This block heats and distributes water for jacketed glass vessels, inside a cabinet with mains electrics on a shelf above. Datum: the return port on the block's panel side; x into the cabinet, y back, z up.
- Jacket couplings G1/4: return z 0, feed z 148. Water supply and drain G1/8: y 30, z 0 and 148.
- Cartridge valve for the drain, on the far face opposite its port: M12x1, 19 mm deep in an 11 mm cavity.
- Pump on the far face draws at z 0 and delivers at z 40; O-rings 8 x 2 mm; M4 screws y ±22, z 20.
- Heater 16 x 200 mm, 500 W, unheated for 110 mm at its leads.
- 90 °C cut-out, two M3 screws 24 mm apart; M4 thermistor.
- Mains earth wire: ring terminal under an M3 screw, above the shelf.
- Shelf at z 220 to 222, opening y -37 to -7, x up to 38. Water joints stay below it, heater leads and cut-out above.
- Panel screws M4 (y, z): -22, 32; 34, 32; 18, 97; 34, 122.
- 0.69 bar. 500 a year.

Water must stay under the shelf and mains above it, yet one heater needs both. So the block is stepped: a wide body ends 50 mm below the shelf, and a dry horn, 24 x 35 mm, rises through the opening with 3 mm of air on each side facing the shelf.

The heater drops into a blind 16 mm bore from the horn's top. Its heated 90 mm ends up beside the 11.8 mm water column, behind a 9 mm web, while its leads, set screw and cut-out are above the shelf. The horn keeps 4 mm of wall at the bore's thinnest sides.

I mill it from 6061-T6, which conducts heat well. Plain drilling makes every waterway, and plugs close the open ends. The column stops 29 mm above the return bore, so water can only get from one to the other through the pump. Both deep bores exceed eleven diameters and are drilled in a jig.

Bare aluminium would corrode in water, so 12 µm of electroless nickel lines waterways and threads.

The model, in CadQuery:

```python
"""Water block. Every water joint lies under the shelf; the heater's leads and the cut-out are on the horn above it.

The brief's datum, the return port's mouth, is at (5, 144, 78) here; the axes point the same ways.
"""

from math import radians, tan
import cadquery as cq

LEFT = (-1, 0, 0)
RIGHT = (1, 0, 0)
BACK = (0, 1, 0)
UP = (0, 0, 1)
M3 = (3, 0.5)
M4 = (4, 0.7)
M12_FINE = (12, 1)
G18 = (9.73, 0.907)
G14 = (13.16, 1.337)
WALL = 5
SHELF_Z = 300
X0 = WALL
BLOCK_T = 35
BLOCK_Y = (110, 190)
WATER_Z = (55, 248)
BLOCK_X = X0 + BLOCK_T
JACKET_Y, MAINS_WATER_Y, FEED_Z, RETURN_Z, THERMISTOR_AT = 144, 174, 226, 78, (156, 190)
HORN_Y, HORN_Z = 134, 355  # the water block's dry horn rises through the shelf
CIRCULATOR_PORTS, CIRCULATOR_SCREWS, CUTOUT_Z, CUTOUT_PITCH = 40, 44, HORN_Z - 18, 24
HEATER_X, HEATER_Y, HEATER_D, HEATER_L, HEATER_GRUB_Z, BOND_AT = X0 + 14, 122, 16, 200, SHELF_Z + 14, (X0 + 29, 115)
VALVE_NOSE, GALLERY_X = 19, X0 + 21
BLOCK_SCREWS = {"gas": [(117, 510), (180, 585)], "water": [(122, 110), (178, 110), (162, 175), (178, 200)]}
PORT, CAVITY, SEAL_SEAT, TAPPED = (8.8, 9.5, G18, 7.5), (11, VALVE_NOSE, M12_FINE, 8), (12, 1.6, None, 0), (3.3, 12, M4, 9.5)
TAPPED_M3, FLAT_FLOORED = (2.5, 10, M3, 8), (CAVITY[0], SEAL_SEAT[0])
WATER_DRILLINGS = [  # the supply stands open on the circulator's suction and keeps the loop full; the valve at the top lets water and air out
    (UP, (GALLERY_X, JACKET_Y, WATER_Z[1]), 11.8, WATER_Z[1] - RETURN_Z - CIRCULATOR_PORTS + 4, G14, 10),
    (UP, (HEATER_X, HEATER_Y, HORN_Z), HEATER_D, HEATER_L + 1, None, 0),
    (UP, (*BOND_AT, HORN_Z), *TAPPED_M3),
    (RIGHT, (BLOCK_X, HEATER_Y, HEATER_GRUB_Z), 3.3, 18, M4, 15),
    (RIGHT, (BLOCK_X, *THERMISTOR_AT), *TAPPED),
    *[(BACK, (GALLERY_X, BLOCK_Y[1], z), 8.8, BLOCK_Y[1] - JACKET_Y, G18, 7.5) for z in (FEED_Z, RETURN_Z)],
    *[(LEFT, (X0, JACKET_Y, z), *hole) for z in (FEED_Z, RETURN_Z) for hole in ((11.8, 12.5, G14, 10), (7, 22, None, 0))],
    *[(LEFT, (X0, MAINS_WATER_Y, z), *hole) for z in (FEED_Z, RETURN_Z) for hole in (PORT, (4, 20, None, 0))],
    (RIGHT, (BLOCK_X, MAINS_WATER_Y, FEED_Z), *CAVITY),
    *[(RIGHT, (BLOCK_X, JACKET_Y, RETURN_Z + k * CIRCULATOR_PORTS), *hole) for k in (0, 1) for hole in (SEAL_SEAT, (7, 14, None, 0))],
    *[(RIGHT, (BLOCK_X, JACKET_Y + s * CIRCULATOR_SCREWS / 2, RETURN_Z + CIRCULATOR_PORTS / 2), *TAPPED) for s in (-1, 1)],
    *[(RIGHT, (BLOCK_X, HEATER_Y, CUTOUT_Z + s * CUTOUT_PITCH / 2), *TAPPED_M3) for s in (-1, 1)],
    *[(LEFT, (X0, y, z), *TAPPED) for y, z in BLOCK_SCREWS["water"]],
]


def seat(point, way=UP):
    """A place whose z axis points the given way."""
    return cq.Location(cq.Plane(point, BACK if way[0] else RIGHT, way))


def spun(profile):
    """The solid that corners (r, z) sweep about z."""
    return cq.Workplane("XZ").polyline(profile).close().revolve(360, (0, 0, 0), (0, 1, 0)).val()


def ported_block(drillings, corners):
    body = cq.Workplane("YZ", origin=(X0, 0, 0)).polyline(corners).close().extrude(BLOCK_T)
    for way, at, d, deep, thread, threaded in drillings:
        point = 0 if d in FLAT_FLOORED else d / 2 * tan(radians(31 if d == HEATER_D else 20))
        if thread:
            mouth = [(thread[0] / 2, 0), (thread[0] / 2, -threaded), (d / 2, -threaded)]
        else:
            mouth = [(d / 2, 0)]
        drill = spun([(0, 0), *mouth, (d / 2, -deep), (0, -deep - point)])
        body = body.cut(cq.Workplane(obj=drill.moved(seat(at, way))))
    return body


(near, far), (low, high) = BLOCK_Y, WATER_Z

result = ported_block(WATER_DRILLINGS, [(near, low), (far, low), (far, high), (HORN_Y, high), (HORN_Y, HORN_Z), (near, HORN_Z)])
```
